When our slide returns, its end plate needs a soft stop against the body. Datum: the plate's inner face, at the middle of the stop.

In the plate is a recess 2 mm deep, 16 mm wide and 28 mm high with round ends. In its floor are two 4.1 mm holes, 6 mm above and below the datum, through 3 mm of metal into 8 mm holes that are 12 mm deep. The stop must first touch the body when that is 2.5 mm from the plate. Its face offers a strip 13.4 mm wide between two cylinder mouths, running upright through the datum.

The air pulls with 529 N at 7 bar, and 0.3 J of motion comes on top; plate and body must never touch. It should go in by hand, without glue or screws, and be replaceable. We need 1,200 a year, and it will serve other strokes too.

The strip between the cylinder mouths sets the width, 13 mm, and the height makes up the area: an oblong pad 25 mm high has 289 mm². The pull then presses it with 529 / 289 = 1.8 MPa.

It is 4.5 mm thick, 2 in the recess and 2.5 outside. In TPU of 95 Shore A I estimate 1,670 N/mm: the pull sinks it 0.3 mm, and with 0.3 J on top it sinks 1.0 mm of the 2.5. The recess leaves 1.5 mm round the pad for it to bulge.

Two stems snap through the plate, so the pad cannot turn onto a cylinder mouth. Their necks are 4 mm thick and 3.2 long for the 3 mm web; the barbs taper from 5 to 3.2 mm and squeeze through the 4.1 mm holes.

It is injection moulded in one piece. The mould parts through both stems' axes, so the barbs need no slides.

The model, in build123d:

```python
"""Return damper. Origin: under the pad, on the recess's floor, 2 mm deeper in the plate than the brief's datum; Y points up. The pad reaches along -X to the body; two barbed stems snap through the plate along +X."""

from build123d import *

BREAK = 0.3  # rounds the edge of the face that meets the body
BODY_L = 100
TABLE_L = 102
TABLE_X = 0.5
PLATE_T = 17
PLATE_X = TABLE_X + TABLE_L
DAMPER_Y, DAMPER_W, DAMPER_PITCH = 20, 13, 12  # it lands between the bores; a stem stands under each round end
DAMPER_ROOM = 2
DAMPER_SINK = 12
DAMPER_NECK_D, DAMPER_PLAY, BARB_D, BARB_TIP_D, BARB_L = 4, 0.2, 5, 3.2, 2.5
DAMPER_L, DAMPER_NECK_L = DAMPER_ROOM + PLATE_X - BODY_L, PLATE_T - DAMPER_ROOM - DAMPER_SINK + DAMPER_PLAY
DAMPER_YS = [DAMPER_Y + DAMPER_PITCH / 2, DAMPER_Y - DAMPER_PITCH / 2]
ON_BASE = (Align.CENTER, Align.CENTER, Align.MIN)


def facing(way, *points):
    """Places for the stems, which stand on a face that looks that way."""
    return Locations(*[Plane(origin=point, z_dir=way) for point in points])


with BuildPart() as damper:
    with BuildSketch(Plane.YZ):
        SlotCenterToCenter(DAMPER_PITCH, DAMPER_W)
    extrude(amount=-DAMPER_L)
    fillet(damper.edges().group_by(Axis.X)[0], BREAK)
    with facing((1, 0, 0), *[(0, y - DAMPER_Y, 0) for y in DAMPER_YS]):
        Cylinder(DAMPER_NECK_D / 2, DAMPER_NECK_L, align=ON_BASE)
        with Locations((0, 0, DAMPER_NECK_L)):
            Cone(BARB_D / 2, BARB_TIP_D / 2, BARB_L, align=ON_BASE)

result = damper.part
```
